Our serving robot speaks through its ears. On each side the head's ball is cut flat, and a ring between that flat and a domed ear cap holds the loudspeaker. We need 1,200 rings a year.

Datum: the flat's middle, z outward, x to the back and 37° below level, in mm.

- **Flat:** 56.3 outer radius, with an opening of 48.5 radius into the head.
- **Ear cap:** a dome of 50 base radius with a 3 wall. Its rim sits at z = 10.
- **Loudspeaker:** fitted from inside the head, flange 52 x 52, four holes on a square of 42, cone 47 across. It weighs 105 g.

The sound must get out under the cap, but only towards the back and below, where guests don't see the openings and drips don't run in. Front and rear of the cone should be kept apart. The ring is painted in the figure's colours.

Ring, baffle and locating spigot are all round, so one ABS piece is turned from tube in a single chucking. At 1,200 rings a year that saves a mould.

A spigot of 48 mm radius, 5 mm long, drops into the head's opening with 0.5 mm of play, since the head's halves are formed and bonded. Outside, the ring starts at the flat's 56.3 mm and tapers to the cap's 50 mm, so there is no step.

Inside, a 7 mm thick web with a 48 mm opening separates the cone's two sides. Its thickness gives the four M3 threads enough length in plastic.

Three ports, each 22 x 7.5 mm, are milled through the wall from the cap's side. Together they open 495 mm². They spread over little more than a quarter of the ring, and the cap's rim closes them above. The threads are drilled in a jig, and the ring is then painted, with the threads and the faces that are bonded to head and cap masked.

The ring is bonded on with its x turned 18° further down than the datum's, to 55° below level. The ports, at -36, 0 and 36° from it, then face 19, 55 and 91° below level on either ear, the lowest all but straight down. A fourth port at the same pitch would face 17° above level, and drips could run in.

The model, in build123d:

```python
"""Ear ring. Baffle of the loudspeaker and seat of the ear dome; x points to the middle of the sound ports, and is bonded on 55 degrees below level."""

import math
from build123d import *

HEAD_R = 138
EAR_X = 126
EAR_RING_H = 10
EAR_BASE_R = 50
EAR_WEB, EAR_ROOM_R, EAR_SPIGOT_R, EAR_SPIGOT = 2, 42, 48, 5
SOUND_W, SOUND_H, SOUND_ANGLES = 22, 7.5, (-36, 0, 36)  # sound ports behind and under the ear
SPEAKER_CUT, SPEAKER_PITCH = 48, 42
DOWN = (Align.CENTER, Align.CENTER, Align.MAX)


def turned(outline):
    """A solid of revolution about z from its half section [(radius, z), ...]."""
    with BuildSketch(Plane.XZ, mode=Mode.PRIVATE) as section:
        Polygon(*outline, align=None)
    return revolve(section.sketch, Axis.Z)


EAR_SEAT_R = round(math.sqrt(HEAD_R ** 2 - EAR_X ** 2), 1)
EAR_OUTLINE = [(EAR_SEAT_R, 0), (EAR_SEAT_R, 1), (EAR_BASE_R, EAR_RING_H)]
EAR_BORE = [(EAR_ROOM_R, EAR_RING_H), (EAR_ROOM_R, EAR_WEB), (SPEAKER_CUT / 2, EAR_WEB), (SPEAKER_CUT / 2, -EAR_SPIGOT)]

with BuildPart() as ring:
    turned([(EAR_SPIGOT_R, -EAR_SPIGOT), (EAR_SPIGOT_R, 0), *EAR_OUTLINE, *EAR_BORE])
    with GridLocations(SPEAKER_PITCH, SPEAKER_PITCH, 2, 2):
        Hole(1.5)  # M3
    with Locations(*[Rot(0, 0, a) * Pos(EAR_BASE_R, 0, EAR_RING_H) for a in SOUND_ANGLES]):
        Box(EAR_BASE_R / 2, SOUND_W, SOUND_H, align=DOWN, mode=Mode.SUBTRACT)

result = ring.part
```
